A cart's feeder table docks on a placement machine. We need the piece under the table's right side that meets the machine's pins. Measure from the axis of an upright 16 mm stop pin, toward the operator; the table's front edge is 3.7 mm ahead of it. The pin must stop the cart here but not steer it, because a vee on the left does that. At 146.3 mm a 12 mm lift pin rises from below. It must hold the table fore and aft, yet allow 1 mm of error either way in the 470 mm between left and right pins. The piece lies against the underside of a 20 mm aluminium table. A fixed plate is 40 mm below that face, and the lift arm needs 25 mm of the gap. There is 37 mm free on each side of the pins' line. Loads are the 200 N docking push, then half of the feeders' 1,000 N and half the table's weight. We need 150 a year, for dry indoor use.

The stop pin needs a face that stops it and does nothing else, so the front edge is a plain flat, 8 mm behind the pin's axis. The lift pin enters a slot 12.03 mm wide fore and aft and 14.03 mm long across the cart. That is close in one direction and gives 1 mm each way in the other. A 3 mm chamfer underneath leads the pin in.

I mill the plate from 42CrMo4 and nitride it, because steel pins rub the same two places at every docking. Nitriding runs cool enough to distort the slot very little.

At 12 mm thick, the plate leaves 28 mm for the arm's 25. Two M6 screws hold it up. Their 6 mm heads sit in 6.5 mm deep pockets, so the arm passes under them. Two 8 mm dowels, 100 mm apart, take the docking push and keep the plate square.

The model, in FreeCAD:

```python
"""Slotted insert, as it hangs under the table: z = 0 is its underside.

x = 0 is the line of the pins. y = 0 is the table's front edge, 3.7 mm ahead
of the stop pin's axis; -y runs toward the operator.
"""

from math import sqrt
import FreeCAD as App
import Part
from FreeCAD import Vector

CLEAR = {3: 3.4, 4: 4.5, 5: 5.5, 6: 6.6, 8: 9}
SLIP = 0.03
CHEEK_POCKET_D = 11
CHEEK_POCKET = 6.5
INSERT_W = 56
INSERT_L = 170
INSERT_T = 12
INSERT_DOWEL = 8
INSERT_SCREWS, INSERT_DOWELS = [(0, -45), (0, -115)], [(0, -30), (0, -130)]
STOP_PIN, VEE = 16, 15  # a vee and a flat stop the cart on the machine's 16 mm pins
LIFT_PIN, LIFT_PIN_Y, LIFT_PIN_LEAD, LIFT_PIN_SLOT = 12, -150, 3, 2  # the 12 mm pins of its lift arms rise into a bore and a slot, under the loaded table's centre of mass


def drill(body, places, d, depth):
    return body.cut([Part.makeCylinder(d / 2, depth, Vector(x, y, 0)) for x, y in places])


front = STOP_PIN / 2 * (sqrt(2) - 1) - VEE

p = Part.makeBox(INSERT_W, INSERT_L + front, INSERT_T, Vector(-INSERT_W / 2, -INSERT_L, 0))
p = p.makeFillet(2, [e for e in p.Edges if abs(e.CenterOfMass.z - INSERT_T / 2) < 1e-6])

x, r = LIFT_PIN_SLOT / 2, (LIFT_PIN + SLIP) / 2
low, high = LIFT_PIN_Y - r, LIFT_PIN_Y + r
slot = Part.Wire([
    Part.LineSegment(Vector(-x, low, 0), Vector(x, low, 0)).toShape(),
    Part.Arc(Vector(x, low, 0), Vector(x + r, LIFT_PIN_Y, 0), Vector(x, high, 0)).toShape(),
    Part.LineSegment(Vector(x, high, 0), Vector(-x, high, 0)).toShape(),
    Part.Arc(Vector(-x, high, 0), Vector(-x - r, LIFT_PIN_Y, 0), Vector(-x, low, 0)).toShape(),
])
p = p.cut(Part.Face(slot).extrude(Vector(0, 0, INSERT_T)))

lift_pin = Vector(0, LIFT_PIN_Y, 0)
p = p.makeChamfer(LIFT_PIN_LEAD, [
    e for e in p.Edges
    if abs(e.CenterOfMass.z) < 1e-6 and e.CenterOfMass.distanceToPoint(lift_pin) < LIFT_PIN
])

p = drill(p, INSERT_SCREWS, CLEAR[6], INSERT_T)
p = drill(p, INSERT_SCREWS, CHEEK_POCKET_D, CHEEK_POCKET)  # the lift arm passes under the screws' heads
p = drill(p, INSERT_DOWELS, INSERT_DOWEL + SLIP, INSERT_T)

result = p
Part.show(result)
```
